A motor controller's circuit board, 124.8 × 90.8 × 1.6 mm, needs the upper half of its case, closing on a base with a 130 × 96 mm rim, which is level with the board's underside; four M3 screws at (±57.5, ±40.5) from the board's centre clamp cover, board and base. Plugs and fuses must go in with the case shut: sockets of 10.7 × 5.8 mm at (−17, ±37), (16, ±37) and, turned, (56, 22); 15.8 × 8.5 at (−37, −38.5); 8.5 × 7.9 at (−54, 22); 8 × 16 at (−54, 0); five fuses of 11 × 3.8 at x = −36, 10 mm apart about y = 0; and motor sockets 16 wide and 8 high, facing out of both long sides at x = 0 and 32. Fuse holders stand 9 mm above the board; 300 are needed a year for four years, for indoor use.

A thin box with this many openings, needed 1,200 times, is a moulding. I use ABS with 2 mm walls and 1.5° of draft.

The fuse holders set the height. They end 10.6 mm above the board's underside, the roof's inner face lies at 11, and the cover is 13 mm high. Each top opening leaves about 0.8 mm round its socket, or 0.5 at the inlet. Bars of 4.4 mm remain between the fuses.

The motor sockets face sideways, so they get notches in the rim, 17 mm wide and 10.1 high. Their sides lean 3°, so the mould shuts on a slope and needs no slides. Beside these four the 2 mm wall runs through, also at x = −31 by the bus socket, which faces up. A notch of 12.5 × 8 mm there would serve no socket and only let a loose nut or screw in onto the live board.

Four bosses reach down to the board's top and clamp it, so the screws don't bend the roof. A field of 72 × 54 mm is raised by 0.6 mm and hollowed beneath, which keeps the wall even.

The part in build123d (millimetres):

```python
"""Driver cover."""

from math import radians, tan
from build123d import *

M3_CLEAR = 3.4
PIN_DRAFT = 0.6
CASE_WALL = 2
CASE_DRAFT = 1.5
CASE_CORNER = 5
BOSS_D = 6.6
BOARD = 1.6
NOTCH_DRAFT, NOTCH_DEEP = 3, 8  # the sides of a notch in a cover's rim lean, so that the mould shuts on a slope there
DRIVER = (130, 96)
DRIVER_COVER = 13
DRIVER_HOLES = [(x, y) for x in (-57.5, 57.5) for y in (-40.5, 40.5)]
DRIVER_PANEL, DRIVER_PANEL_X = (72, 54, 0.6), 11  # the raised field on its cover
MOTOR_PORTS = {"rear": (0, 1), "right": (0, -1), "left": (32, 1), "lift": (32, -1)}
DRIVER_SOCKETS = {"rear": (-17, 37, 0), "right": (-17, -37, 0), "left": (16, 37, 0), "lift": (16, -37, 0),
                  "bus": (-37, -38.5, 0), "limits": (56, 22, 90), "servo supply": (-54, 22, 90)}
FUSES = [(-36, y) for y in (-20, -10, 0, 10, 20)]
INLET = (-54, 0)
SOCKETS = {"Signal": (10.7, 5.8, 7), "Ranger": (13.2, 5.8, 7), "Supply": (7.9, 8.5, 7), "Bus": (15.8, 8.5, 7)}
POWER_SOCKET = (16, 8, 20)
DRIVER_NOTCHES = [(x, side, POWER_SOCKET[0] + 1, BOARD + POWER_SOCKET[1] + 0.5) for x, side in MOTOR_PORTS.values()]  # only where a motor socket faces out
UP = (Align.CENTER, Align.CENTER, Align.MIN)


def cored_hole(d, height):
    """The room of a moulded hole from z = 0 up: d at its top, with draft below."""
    with BuildPart(mode=Mode.PRIVATE) as part:
        Cone(d / 2 + height * tan(radians(PIN_DRAFT)), d / 2, height, align=UP)
    return part.part


def shell(size, height, solid=False):
    """A drafted case half: its rim on z = 0, its closed side up."""
    with BuildPart(mode=Mode.PRIVATE) as part:
        with BuildSketch():
            RectangleRounded(*size, CASE_CORNER)
        extrude(amount=height, taper=CASE_DRAFT)
        fillet(part.edges().group_by(Axis.Z)[-1], CASE_WALL + 0.5)
        if not solid:
            with BuildSketch():
                RectangleRounded(size[0] - 2 * CASE_WALL, size[1] - 2 * CASE_WALL, CASE_CORNER - CASE_WALL)
            extrude(amount=height - CASE_WALL, taper=CASE_DRAFT, mode=Mode.SUBTRACT)
            fillet(part.faces().filter_by(Plane.XY).sort_by(Axis.Z)[1].edges(), 0.5)
    return part.part


def notch(size, x, side, width, high):
    """The room of a notch in the rim of a case half; it widens toward the rim."""
    with BuildPart(mode=Mode.PRIVATE) as part:
        with BuildSketch(Plane.XZ.offset(-side * size[1] / 2)):
            with Locations((x, 0)):
                Trapezoid(width + 2 * high * tan(radians(NOTCH_DRAFT)), high, 90 - NOTCH_DRAFT, align=(Align.CENTER, Align.MIN))
        extrude(amount=NOTCH_DEEP / 2, both=True)
    return part.part


def case(size, height, screws, boss_end, hole, windows=(), notches=()):
    """A case half with screw bosses down to boss_end, windows (x, y, length, width) in its top, and notches in its rim."""
    with BuildPart(mode=Mode.PRIVATE) as part:
        add(shell(size, height))
        boss = height - CASE_WALL - boss_end
        with Locations(*((x, y, boss_end) for x, y in screws)):
            Cone(BOSS_D / 2 - 0.3, BOSS_D / 2 - 0.3 + boss * tan(radians(1)), boss, align=UP)
        for x, y, length, width in windows:
            with BuildSketch(Plane.XY.offset(height - CASE_WALL)):
                with Locations((x, y)):
                    RectangleRounded(length, width, 0.5)
            extrude(amount=CASE_WALL, taper=CASE_DRAFT, mode=Mode.SUBTRACT)
        for sizes in notches:
            add(notch(size, *sizes), mode=Mode.SUBTRACT)
        with Locations(*screws):
            add(cored_hole(hole, height), mode=Mode.SUBTRACT)
    return part.part


def socket_kind(name):
    return "Supply" if "supply" in name else {"bus": "Bus", "ranger": "Ranger"}.get(name, "Signal")


def socket_windows(sockets):
    windows = []
    for name, (x, y, angle) in sockets.items():
        length, width = (size + 1.6 for size in SOCKETS[socket_kind(name)][:2])
        windows.append((x, y, width, length) if angle else (x, y, length, width))
    return windows


fuses = [(x, y, 13, 5.6) for x, y in FUSES]
inlet = (*INLET, POWER_SOCKET[1] + 1, POWER_SOCKET[0] + 1)
with BuildPart() as part:
    add(case(DRIVER, DRIVER_COVER, DRIVER_HOLES, BOARD, M3_CLEAR, [*socket_windows(DRIVER_SOCKETS), *fuses, inlet], DRIVER_NOTCHES))
    with BuildSketch(Plane.XY.offset(DRIVER_COVER)):
        with Locations((DRIVER_PANEL_X, 0)):
            RectangleRounded(*DRIVER_PANEL[:2], CASE_CORNER)
    extrude(amount=DRIVER_PANEL[2], taper=30)
    with BuildSketch(Plane.XY.offset(DRIVER_COVER - CASE_WALL)):
        with Locations((DRIVER_PANEL_X, 0)):
            RectangleRounded(DRIVER_PANEL[0] - CASE_WALL, DRIVER_PANEL[1] - CASE_WALL, CASE_CORNER - CASE_WALL / 2)
    extrude(amount=DRIVER_PANEL[2], taper=30, mode=Mode.SUBTRACT)

result = part.part
```
